We raise three exercise plates above a robot bench on small trestles. Each trestle has two uprights joined by two cross rails, and you are designing the upright.

Take its lower end as zero. It stands on the bench top, and the exercise plate lies at 150 mm. The rails are 30 mm square and butt against its inner face, centred at 15 and 135 mm. Each rail has an M6 thread in its end, 18 mm deep. The outer face must stay free of projecting heads, since trainees' sleeves and robot hoses brush past.

A trainee may push a trestle sideways at the top with 100 N. Schools take the stands apart with a hex key and rebuild them. 3600 a year.

At 3600 a year, a short length of slotted 30 x 30 mm aluminium section is the simplest upright. It matches the rails' faces and needs only sawing to 150 mm and two holes.

One M6 screw per rail goes straight through the leg. From the outer face an 11 mm counterbore opens the slot's lips and stops at the slot's floor, 9 mm down. The 6 mm high head then lies 3 mm below the surface. A 6.6 mm hole carries on to the rail. With an M6 x 35 screw, 21 mm pass through the leg and 14 mm are left for the rail's thread.

The sideways push shares 100 N x 0.12 m over four joints, 3 N m each. On a half-width of 15 mm that pulls a screw with 200 N, far below what a tightened M6 holds.

The model, in CadQuery:

```python
"""Stand leg."""

import cadquery as cq

CLEAR = 6.6  # ISO 273, medium
COUNTERBORE = 11

SLOT = [(4, -1), (4, 2), (8.25, 2), (8.25, 4.6), (3.9, 9)]
PORT = 5

PROFILE = 30
LEG = 150
RAIL_Z = (PROFILE / 2, LEG - PROFILE / 2)

leg = (
    cq.Workplane("XY")
    .rect(PROFILE, PROFILE)
    .extrude(LEG)
    .edges("|Z")
    .fillet(2)
    .faces(">Z")
    .workplane()
    .hole(PORT)
)

corners = SLOT + [(-a, b) for a, b in SLOT[::-1]]
t_slot = (
    cq.Workplane("XY", origin=(0, -PROFILE / 2, 0))
    .polyline(corners)
    .close()
    .extrude(LEG)
)
for k in range(4):
    leg = leg.cut(t_slot.rotate((0, 0, 0), (0, 0, 1), 90 * k))

corner_ports = (
    cq.Workplane("XY")
    .rarray(2 * 11.7, 2 * 11.7, 2, 2)
    .rect(3.4, 3.4)
    .extrude(LEG)
    .edges("|Z")
    .fillet(0.5)
)
leg = leg.cut(corner_ports)

result = (
    leg.copyWorkplane(cq.Workplane("YZ", origin=(PROFILE / 2, 0, 0)))
    .pushPoints([(0, z) for z in RAIL_Z])
    .cboreHole(CLEAR, COUNTERBORE, SLOT[-1][1])
)
```
